Behind the thin blade on the left of a toy robot's helmet there is an open gap. Fill it with a horn that backs the blade up to its tip, 20 mm above and 20 mm behind the datum.

The datum is a 5 mm hole through the helmet's side, whose outer face lies about 31 mm from the head's centre plane; the wall is 1.8 mm. The blade's flat inner face leans outward, from 33.4 mm off the centre plane at the hole's height to 34.7 mm at the tip. It carries a 2.4 mm peg, 8.4 mm rearward and 6.3 mm up, which reaches in to 32 mm. Seen from the side, the stretch of blade to be backed has its corners, in mm rearward and up from the hole, at (-5.7, -0.2), (5.1, -9.4), (19.8, 14.6), (19.8, 19.1), (17.6, 19.8) and (3.9, 9.1).

A gate stump of up to 0.5 mm stands on the helmet 4.3 mm rearward and 1.8 mm up. The head's rear shell slides off rearward past the horn. A child may press on the tip with 110 N. Nothing may show from outside. 100,000 a year.

The 110 N on the tip decides the joint. The horn has a peg of its own in the helmet, 4.85 mm across and cored to 2.8 mm. If this takes the whole push in shear, it sees 110/12.3 mm² = 9 MPa. The tip is about 19 mm behind the peg, so the push also tries to turn the horn. Glue on the blade and the helmet has to resist that, and this is the point to test.

The piece is moulded in ABS. Its outer face follows the blade with 0.05 mm for glue, and a 2.7 mm hole takes the blade's peg. The inner face leans outward toward the top, so the horn thins to under 1.5 mm at its tip. About 9 mm above the hole, though, a solid horn would be some 5 mm thick, where ABS should stay under about 3.5 mm, so sinks or voids would be likely there. A pocket from the blade's side, some 2 mm deep, therefore leaves 2 to 3 mm under its floor and walls of about 2 mm at its sides, also toward the hole for the blade's peg. The solid spot just ahead of that hole stays near 3.5 mm. The pocket takes about 8% of the glue face on the blade.

A round recess, 3.2 mm across, clears the gate stump, so the horn lies flat for gluing and hides it. The front end is cut blunt, as a feather edge wouldn't fill. The inner side clears the rear shell's path by 0.15 mm.

The model, in FreeCAD:

```python
"""Left horn. x runs to the robot's left from the head's centre plane, y rearward and z up.
The axis of the 5 mm hole in the helmet, the brief's datum, lies at y = 6.6, z = 141.2 (HORN_ROOT)."""

import math
import FreeCAD as App
import Part
from FreeCAD import Vector

DRAFT = 1
NECK_Y = 1.5
BROW_Z, CAP_SEAM = 131, 11.5
NAPE = [(103, 14.5, 21.5, 0.7, 0.7), (108.5, 21.5, 26.1, 0.71, 0.7), (116.5, 27.8, 29.5, 0.74, 0.72), (125.5, 31.8, 31, 0.79, 0.77),
        (137, 33.2, 31.6, 0.82, 0.81), (144, 32.4, 31.2, 0.8, 0.8), (150, 30.6, 29.6, 0.77, 0.78), (157, 27, 26, 0.75, 0.76)]
HELMET_PLAN = [(31.4, 12.5), (30.6, 0), (26.5, -20), (21, -36), (17.5, -40), (9, -43.3), (0, -43.3)]
HELMET = [(122, -38, 31.2), (144.8, -43.3, 31.4), (156.5, -36.5, 23.5)]
HELMET_RISE = 0.18
HELMET_ROOF = [(-46, 139.6), (-29, 146.3), (-11, 151), (CAP_SEAM + 2, 154.2)]  # y, z on the centre line
NAPE_ROOF = [(-1, 154.6), (12, 153.6), (26, 151), (36, 148.2)]
CROWN_R = 110
FIN_RADII = [1, 1, 1, 0, 2, 1.2, 1.2, 8, 0, 1]
HORN_SIDE = [(11.7, 131.8), (26.4, 155.8), (26.4, 160.3), (24.2, 161), (10.5, 150.3), (0.9, 141)]
HORN_SEAM = [(33.4, 0, 141), (33.4, 10, 141), (34.7, 0, 161)]
HORN_INSIDE = [(28.6, 0, 150), (28.6, 30, 150), (33.3, 0, 161)]
HORN_POCKET = [(15.6, 151.2), (19.5, 148.8), (23.3, 155), (20.2, 155)]  # y, z; it cores the horn's thick middle from the blade's side
HORN_POCKET_X, HORN_WALL = 32, 2  # how far in it reaches, and the least that it leaves of the leaning inner face
GATE_ROOM_D = 3.2
GATE_ROOM = 0.5
HORN_PEG, HORN_PEG_D = (15, 147.5), 2.5
HORN_ROOT, HORN_ROOT_D, HORN_ROOT_X = (6.6, 141.2), 5, 28.8  # the horn's own peg in the cap takes a push on the tip
PEG_WALL, PEG_PLAY = 1.1, 0.1  # the pegs are hollow; the play is their glue line
HORN_NOSE, HORN_GLUE = 1.7, 0.05  # its blunt front end and its glue line
CAP_GATE_Z, CAP_GATE_DEPTH = BROW_Z + 12, 1.2  # the cap's edge gate, whose stump lies in a recess of the horn


def slope(degrees):
    return math.tan(math.radians(degrees))


def outset(points, by):
    """The polygon with every side moved outward."""
    sides = list(zip(points, points[1:] + points[:1]))
    turn = math.copysign(1, sum(a[0] * b[1] - a[1] * b[0] for a, b in sides))
    normals = [Vector(b[1] - a[1], a[0] - b[0], 0).normalize() * turn for a, b in sides]
    moved = [Vector(p[0], p[1], 0) + (m + n) * (by / (1 + m.dot(n))) for p, m, n in zip(points, normals[-1:] + normals, normals)]
    return [(p.x, p.y) for p in moved]


def outline(x, points, radii):
    """A closed wire through these y, z points at x, with rounded corners."""
    corners = [Vector(x, y, z) for y, z in points]
    bends = []
    for before, corner, after, r in zip(corners[-1:] + corners, corners, corners[1:] + corners[:1], radii):
        a, b = (before - corner).normalize(), (after - corner).normalize()
        half = a.getAngle(b) / 2
        reach = r / math.tan(half)
        middle = corner + (a + b).normalize() * (r / math.sin(half) - r)
        bends.append((corner + a * reach, middle, corner + b * reach))
    edges = []
    for bend, following, r in zip(bends, bends[1:] + bends[:1], radii):
        if r:
            edges.append(Part.Arc(*bend).toShape())
        edges.append(Part.LineSegment(bend[2], following[0]).toShape())
    return Part.Wire(edges)


def prism(points, start, end, draft=0, radii=None, grow=0):
    """The side outline, true to size at start, drawn to end along x and narrowing by the draft."""
    radii = radii or [0] * len(points)
    first = outline(start, outset(points, grow), radii)
    if not draft:
        return Part.Face(first).extrude(Vector(end - start, 0, 0))
    last = outline(end, outset(points, grow - abs(end - start) * slope(draft)), radii)
    return Part.makeLoft([first, last], True, True)


def peg(at, d, start, end, draft=0.5):
    """A round boss or core pin along x, d across at start and narrowing toward end."""
    base, way, length = Vector(start, *at), Vector(math.copysign(1, end - start), 0, 0), abs(end - start)
    if draft:
        return Part.makeCone(d / 2, d / 2 - length * slope(draft), length, base, way)
    return Part.makeCylinder(d / 2, length, base, way)


def beyond(a, b, c, inside, shift=0):
    """A large block on the far side of the plane through three corners, seen from a point inside."""
    a, b, c = Vector(*a), Vector(*b), Vector(*c)
    normal = (b - a).cross(c - a).normalize()
    normal = normal * math.copysign(1, normal.dot(a - Vector(*inside)))
    block = Part.makeBox(400, 400, 100, Vector(-200, -200, 0))
    block.Placement = App.Placement(a + normal * shift, App.Rotation(Vector(0, 0, 1), normal))
    return block


def eased(rows, z):
    """The row at any height, on curves that pass through the given rows and never overshoot them."""
    rates = [[(v - u) / (b[0] - a[0]) for u, v in zip(a, b)] for a, b in zip(rows, rows[1:])]
    slopes = [rates[0], *([2 * p * q / (p + q) if p * q > 0 else 0 for p, q in zip(a, b)] for a, b in zip(rates, rates[1:])), rates[-1]]
    k = min(max(sum(r[0] <= z for r in rows) - 1, 0), len(rows) - 2)
    h = rows[k + 1][0] - rows[k][0]
    t = min(max((z - rows[k][0]) / h, 0), 1)
    past = z - rows[k][0] - t * h
    return [(1 + 2 * t) * (1 - t) ** 2 * a + t * (1 - t) ** 2 * h * p + t * t * (3 - 2 * t) * b + t * t * (t - 1) * h * q + past * (p if t == 0 else q)
            for a, b, p, q in zip(rows[k], rows[k + 1], slopes[k], slopes[k + 1])]


def stations(rows, grow):
    """Rows at even steps along the surface, moved outward by grow."""
    def moved(z):
        row = eased(rows, z)
        near = [(eased(rows, z + grow * math.sin(k * math.pi / 40)), grow * math.cos(k * math.pi / 40)) for k in range(-19, 20)]
        for i in (1, 2):
            row[i] = max(r[i] + reach for r, reach in near)
        return row
    z0, z1 = rows[0][0], rows[-1][0]
    fine = [moved(z0 + (z1 - z0) * k / 80) for k in range(81)]
    run = [0]
    for a, b in zip(fine, fine[1:]):
        run.append(run[-1] + math.dist(a[:3], b[:3]))
    count = min(3 * len(rows) - 3, 26)
    spaced = []
    for k in range(count):
        s = run[-1] * k / count
        i = sum(r <= s for r in run) - 1
        spaced.append(moved(fine[i][0] + (fine[i + 1][0] - fine[i][0]) * (s - run[i]) / (run[i + 1] - run[i])))
    return spaced + [fine[-1]]


def bow(left):
    """A closed plan: the spline of these control points, from the left of the seam to the tip, and its mirror image."""
    spans = len(left) - 3
    right = [(-x, y, z) for x, y, z in left[::-1]]
    poles = [Vector(*p) for p in left + right[1:]]
    knots = [float(k) for k in range(2 * spans + 1)]
    mults = [4] + [1] * (spans - 1) + [3] + [1] * (spans - 1) + [4]
    curve = Part.BSplineCurve()
    curve.buildFromPolesMultsKnots(poles, mults, knots, False, 3)
    return Part.Wire([curve.toShape(), Part.LineSegment(poles[-1], poles[0]).toShape()])


def head_plan(z, tip, half, across, along, seam):
    """It leans away from the seam by the draft."""
    lean = slope(DRAFT) * along * (tip - seam)
    return bow([(half, seam - 1, z), (half - lean, seam + along * (tip - seam), z), (across * half, tip, z), (0, tip, z)])


def head_form(rows, seam, grow):
    form = Part.makeLoft([head_plan(*row, seam) for row in stations(rows, grow)], True, False, False, 8)
    return form.common(Part.makeBox(100, 60, 100, Vector(-50, seam, 80)))


def under_roof(line, grow):
    """All that lies under a roof with this centre line, crowned from side to side."""
    half = 36
    sag = CROWN_R - math.sqrt(CROWN_R ** 2 - half ** 2)

    def arch(y, z):
        corners = [Vector(half, y, z - sag), Vector(half, y, 95), Vector(-half, y, 95), Vector(-half, y, z - sag)]
        crown = Part.Arc(corners[3], Vector(0, y, z), corners[0]).toShape()
        return Part.Wire([crown] + [Part.LineSegment(a, b).toShape() for a, b in zip(corners, corners[1:])])
    return Part.makeLoft([arch(y, z + grow * 1.03) for y, z in line], True, False, False, 8)


def helmet_space(grow):
    """Above the brow line and forward of the cap's seam."""
    return prism([(-55, BROW_Z - 1), (CAP_SEAM, BROW_Z + 0.2), (CAP_SEAM, 170), (-55, 170)], -45, 45, grow=grow)


def helmet_mass(grow):
    (wide, rear), long = HELMET_PLAN[0], HELMET_PLAN[0][1] - HELMET_PLAN[-1][1]
    plans = []
    for (z, tip, half), lift, spread in zip(HELMET, (0, 0.25, 0), (1.05, 1.05, 1.3)):
        plan = [(x / wide * (half + grow * spread), rear + (y - rear) / long * (rear - tip + grow * spread)) for x, y in HELMET_PLAN]
        plans.append(bow([(x, y, z + grow * lift + HELMET_RISE * y) for x, y in plan]))
    mass = Part.makeLoft(plans, True, True).common(under_roof(HELMET_ROOF, grow))
    return mass.common(Part.makeBox(80, 60, 40, Vector(-40, CAP_SEAM - 60, 125)))


def nape_mass(grow):
    mass = head_form(NAPE, NECK_Y, grow).common(under_roof(NAPE_ROOF, grow)).removeSplitter()
    # the edge between the roof and the wall, all round the back
    rim = [e for e in mass.Edges if e.BoundBox.ZMin > 140 and e.BoundBox.YMax > NECK_Y + 1]
    return mass.makeFillet(4 + grow, rim)


def head_clearance():
    """The helmet, and the way along which the rear shell comes off, each with 0.15 mm of room."""
    seam = min(nape_mass(0.15).Faces, key=lambda face: face.CenterOfMass.y)
    return [helmet_mass(0.15).common(helmet_space(0.3)), seam.extrude(Vector(0, 40, 0)).cut(helmet_space(-0.15))]


def hollow_peg(at, d, tip, root):
    """A peg with a lead-in, for a hole of this size."""
    way = math.copysign(1, root - tip)
    return peg(at, d - PEG_PLAY - 0.05, tip, root, -0.55).common(peg(at, d - 0.8, tip, tip + way * 15, -45))


def peg_core(at, d, tip, floor):
    return peg(at, d - 2 * PEG_WALL, tip, floor, DRAFT)


def make_left_horn():
    horn = prism(HORN_SIDE, 36, 26, 2, FIN_RADII[3:-1], -0.08)
    horn = horn.cut(beyond(*HORN_SEAM, (0, 0, 150), -HORN_GLUE))
    horn = horn.cut(Part.makeBox(20, HORN_NOSE + 5, 20, Vector(22, -5, 131)))
    horn = horn.cut(beyond(*HORN_INSIDE, (40, 0, 150)))
    pocket = prism(HORN_POCKET, 35, HORN_POCKET_X, DRAFT, [0.8] * 4)
    horn = horn.cut(pocket.cut(beyond(*HORN_INSIDE, (40, 0, 150), -HORN_WALL)))
    for form in head_clearance():
        horn = horn.cut(form)
    horn = horn.cut(peg((CAP_SEAM - CAP_GATE_DEPTH / 2, CAP_GATE_Z), GATE_ROOM_D, HELMET_PLAN[0][0] + GATE_ROOM, HORN_ROOT_X, -2))
    horn = horn.fuse(hollow_peg(HORN_ROOT, HORN_ROOT_D, HORN_ROOT_X, 32.5)).removeSplitter()
    horn = horn.cut(peg_core(HORN_ROOT, HORN_ROOT_D, HORN_ROOT_X, 31.8))
    return horn.cut(peg(HORN_PEG, HORN_PEG_D + 2 * PEG_PLAY, 31.8, 37, 0))


result = make_left_horn()
Part.show(result)
```
